- Covers the ends of hip pivots and crank journals on a child's walking robot, so that no screw head or edge is exposed.
- Seat, measured from its foot: 9.4 mm across and 3 mm high. At the foot is a neck of 8.6 mm, 0.7 mm high, widening to full size over the next 0.4 mm.
- In some places a 5.6 mm screw head stands 0.5 mm above the seat.
- Goes on and comes off by hand, many times, without a tool.
- It is the outermost thing on the robot's side: it may stand at most 16 mm above the seat's foot.
- It takes the first knock when the robot falls over.
- 120,000 a year.

A soft elastomer answers both the hand fit and the knocks. The bead inside the mouth closes to 8.6 mm and has to stretch over the 9.4 mm seat, which is 9%: easy for TPE, and a clear snap for the child. Above the bead the bore is 9.32 mm, 0.08 mm under the seat, so the cap does not rattle.

The outside is a hemisphere of 8 mm radius on a 1 mm skirt, 16 mm across and 9 mm high, with no edge to catch. Inside, a hollow 8.2 mm wide begins above the seat and leaves room for the screw head. It leaves the dome 1.6 mm thick at its top, which would sink on cooling if it were solid.

The undercut at the bead needs no moving core, since the soft piece can be pushed off the mould's pin.

CAD program (CadQuery, mm):

```python
"""Large cap."""

import math
import cadquery as cq

GRIP = 0.08
LEAD_IN = 0.3
LARGE_CAP_R = 8
SEAT_D = 9.4
SEAT_H = 3
NECK_D, NECK_H, NECK_RAMP = 8.6, 0.7, 0.4  # the groove that its bead snaps into
CAP_SKIRT, CAP_WALL = 1, 1.6


def domed(r):
    """A hemisphere on a short skirt."""
    middle = r * math.sqrt(0.5), CAP_SKIRT + r * math.sqrt(0.5)
    return (
        cq.Workplane("XZ")
        .polyline([(0, CAP_SKIRT + r), (0, 0), (r, 0), (r, CAP_SKIRT)])
        .threePointArc(middle, (0, CAP_SKIRT + r))
        .close()
        .revolve(360, (0, 0), (0, 1))
    )


r = LARGE_CAP_R

bore, bead, room, ceiling = (SEAT_D - GRIP) / 2, NECK_D / 2, SEAT_D / 2 - 0.6, r - CAP_WALL
spring = room - 0.1, CAP_SKIRT + math.sqrt(ceiling ** 2 - (room - 0.1) ** 2)
half = math.asin((room - 0.1) / ceiling) / 2
crown = ceiling * math.sin(half), CAP_SKIRT + ceiling * math.cos(half)

cavity = (
    cq.Workplane("XZ")
    .polyline([
        (0, CAP_SKIRT + ceiling), (0, 0), (bead + LEAD_IN, 0), (bead, LEAD_IN), (bead, NECK_H),
        (bore, NECK_H + NECK_RAMP), (bore, SEAT_H), (room, SEAT_H), spring,
    ])
    .threePointArc(crown, (0, CAP_SKIRT + ceiling))
    .close()
    .revolve(360, (0, 0), (0, 1))
)

result = domed(r).cut(cavity)
```
